Users of a dispensing robot take its clear evaporation shield off before every plate change, without tools, and it must return to the same height each time. The shield is an acrylic sheet 3 thick, 250 long and 106 wide, weighing about 0.1 kg, held along one long edge only, by three M3 screws through holes 4 in from that edge and 20, 125 and 230 behind its front edge. It is carried at the side by an upright strip, 4.76 thick, with two M4 threads 90 mm apart, the front one 31 behind the sheet's front edge; two thumb knobs with 12 mm studs and shoulders 9 across go in there, and the sheet's underside belongs 15.4 above the studs' axes. Thirty are needed a year.

The shield should lift straight off once the knobs are loosened, so the bar has two slots that are open at the bottom. Their upper ends rest on the studs, 2 mm above the studs' axes, and that contact sets the height. The knobs only clamp.

The slots are 120 mm apart, so the weight of sheet and bar lies about 25 mm ahead of the rear stud and rests on both. At the 90 mm of the strip's threads it would lie more than 4 mm behind the rear stud, so nothing would hold the front slot down, and the shield could be clamped tipped back: each millimetre that the front slot lifts would lower the sheet's rear end by 1.4. The strip's designer is therefore asked to move its rear thread 30 mm back, to 120 from the front one; without that, the bar doesn't fit the strip.

The slots are 5 wide for the 4 mm studs, which leaves some room along the bar, and the 9 mm shoulders still bear on 2 mm each side.

The bar is as long as the sheet, 250 mm, so the acrylic is held along its whole edge. It is 21.4 high: 15.4 above the studs' axes and 6 below. It is 8 thick, which leaves 4 mm of each 12 mm stud in the strip's thread and gives room for three M3 threads in its top edge.

It is profiled lying on the mill, from 6061-T6, with both slots in the same set-up.

The model, in build123d:

```python
"""Shield bar. The ends of its two open slots rest on the knobs' studs, and set the shield's height. Origin on top of its outer face, 26 behind its front end; y points to the rear. The constants' heights count from the robot's deck."""

from build123d import *

UP = (0, 0, 1)
PITCH = {2.5: 0.45, 3: 0.5, 4: 0.7, 5: 0.8, 6: 1}
CLEAR = {2.5: 2.9, 3: 3.4, 4: 4.5, 5: 5.5}
TABLE_Y = (-26, 224)
TABLE_UNDER = 92.5
TABLE_T = 6
TABLE_TOP = TABLE_UNDER + TABLE_T
MICROPLATE = (85.48, 127.76, 14.4)  # ANSI/SLAS 1
THUMB_Y, THUMB_H = (5, 125), 99  # the weight, near y = 99, lies between the studs and seats both slots
THUMB_STUD = (4, 12)
SHIELD_GAP = 1.5  # over the plate: play in the slide that carries the strip lets the sheet's far corner down 0.8, and a plate may stand 0.25 higher
SHIELD_UNDER = TABLE_TOP + MICROPLATE[2] + SHIELD_GAP
SHIELD_BAR_T, SHIELD_BAR_UNDER, SHIELD_SCREWS = 8, 93, (-6, 99, 204)


def at(point, way=UP):
    """A place whose z axis points along way."""
    return Location(Plane(origin=point, z_dir=way))


def block(x0, x1, y0, y1, z0, z1, mode=Mode.ADD):
    with Locations(((x0 + x1) / 2, (y0 + y1) / 2, (z0 + z1) / 2)):
        Box(abs(x1 - x0), abs(y1 - y0), abs(z1 - z0), mode=mode)


def disc(d, z0, z1, mode=Mode.ADD):
    with Locations((0, 0, (z0 + z1) / 2)):
        Cylinder(d / 2, abs(z1 - z0), mode=mode)


def note(part, points, way, **sizes):
    """Keeps the piece's hole table, and its shape before the first hole, for the machine programs."""
    if not hasattr(part, "holes"):
        part.blank, part.holes = part.part, []
    part.holes += [dict(at=tuple(point), way=way, **sizes) for point in points]
    return Locations(*[at(point, way) for point in points])


def pilot(d, depth):
    """A drilled hole with its 118 degree point."""
    disc(d, -depth, 0, Mode.SUBTRACT)
    with Locations((0, 0, -depth)):
        Cone(0, d / 2, 0.3 * d, align=(Align.CENTER, Align.CENTER, Align.MAX), mode=Mode.SUBTRACT)


def tap(part, points, way, size, depth, through=False):
    """Metric coarse threads; a blind one is drilled two pitches deeper."""
    with note(part, points, way, kind="tap", d=size, depth=depth, through=through):
        disc(size, -depth, 0, Mode.SUBTRACT)
        if not through:
            pilot(size - PITCH[size], depth + 2 * PITCH[size])


def done(part):
    """The finished solid, with its hole table."""
    solid = part.part
    solid.blank, solid.holes = part.blank, part.holes
    return solid


height, slot = SHIELD_UNDER - SHIELD_BAR_UNDER, CLEAR[THUMB_STUD[0]] + 0.5
with BuildPart() as part:
    block(0, SHIELD_BAR_T, *TABLE_Y, -height, 0)
    with BuildSketch(Plane.YZ):
        with Locations(*[(y, -height) for y in THUMB_Y]):
            SlotOverall(2 * (THUMB_H + THUMB_STUD[0] / 2 - SHIELD_BAR_UNDER), slot, rotation=90)
    extrude(amount=SHIELD_BAR_T, mode=Mode.SUBTRACT)
    tap(part, [(SHIELD_BAR_T / 2, y, 0) for y in SHIELD_SCREWS], UP, 3, 6.5)

result = done(part)
```
